Under a robotic mower's cutting motor, wet clippings try to wind round the shaft. This part keeps them off, without touching anything that turns. It also holds the lower lip of the rubber bellows round the motor. Heights are from the underside of the motor holder's floor, downward negative.

- Shaft: 8 mm, 2,900 rpm.
- Cutting disc: an upright collar, 45.4 mm across at its top edge, which lies at -6.8. It is 45.9 mm at its root, at -19.3. Inside it a hub 16 mm wide comes up to -6.3.
- Four M4 screws on a 34 mm circle come from below, pass through this part and the floor, and hold the motor. Heads 8 mm wide, 3.1 high.
- Bellows lip: 1.4 mm thick, from radius 23.2 outward; to be squeezed to 1.15 against the floor.
- Wet grass and grit.

Yearly need: 30,000.

A rubbing seal at this speed costs battery power and wears in grit, so I use a gap that clippings can't easily find. A skirt hangs outside the disc's collar, down to -9.5, and laps it by 2.7 mm with 1.1 mm of air all round. Clippings would have to climb up inside the skirt and over the spinning collar, which throws them outward.

The plate is 3 mm thick and bears flat on the floor out to radius 23. From there to 28 it steps back by 1.15 mm. When the four screws are tight, the plate stands on the floor and the lip is squeezed by exactly the right amount, however hard the fitter pulls. The same screws hold the motor, so the ring needs none of its own.

Glass-filled nylon keeps its thickness under the screw heads, where a softer plastic would creep and loosen the motor. The 12 mm hole clears the shaft. All faces open up or down, so a two-part mould makes it.

The model, in build123d:

```python
"""Labyrinth ring. It clamps the bellows, and its skirt laps the collar of the disc."""

import math
from build123d import *

BOSS_DRAFT = 0.6


def slope(angle):
    return math.tan(math.radians(angle))


def circle_of(diameter, count, start=0):
    return [(diameter / 2 * math.cos(a), diameter / 2 * math.sin(a)) for a in (math.radians(start + 360 * k / count) for k in range(count))]


def peg(x, y, diameter, root, tip, draft=BOSS_DRAFT):
    """A round boss or core pin with that diameter at height root, narrowing toward height tip."""
    base, length = Plane((x, y, root), x_dir=(1, 0, 0), z_dir=(0, 0, tip - root)), abs(tip - root)
    return Solid.make_cone(diameter / 2, diameter / 2 - length * slope(draft), length, base) if draft else Solid.make_cylinder(diameter / 2, length, base)


def turned(*outline):
    """A round piece from its half outline (radius, height)."""
    with BuildPart() as part:
        with BuildSketch(Plane.XZ):
            Polygon(*outline, align=None)
        revolve(axis=Axis.Z)
    return part.part


CUTTER_BOLT_CIRCLE = 34
CUP_D = 56
LIP_R, LIP_SQUEEZED = 23, 1.15  # the bellows' lower lip, between holder and labyrinth ring
RING_THICK, SKIRT_R, SKIRT_DEPTH = 3, 23.7, 9.5

r = CUP_D / 2
with BuildPart() as ring_:
    add(turned((6, 0), (LIP_R, 0), (LIP_R, -LIP_SQUEEZED), (r, -LIP_SQUEEZED), (r, -RING_THICK), (SKIRT_R + 2.3, -RING_THICK), (SKIRT_R + 2.15, -SKIRT_DEPTH),
               (SKIRT_R + 0.15, -SKIRT_DEPTH), (SKIRT_R, -RING_THICK), (6, -RING_THICK)))
    add([peg(*bolt, 4.5, 1, -4, 0) for bolt in circle_of(CUTTER_BOLT_CIRCLE, 4, 45)], mode=Mode.SUBTRACT)

result = ring_.part
```
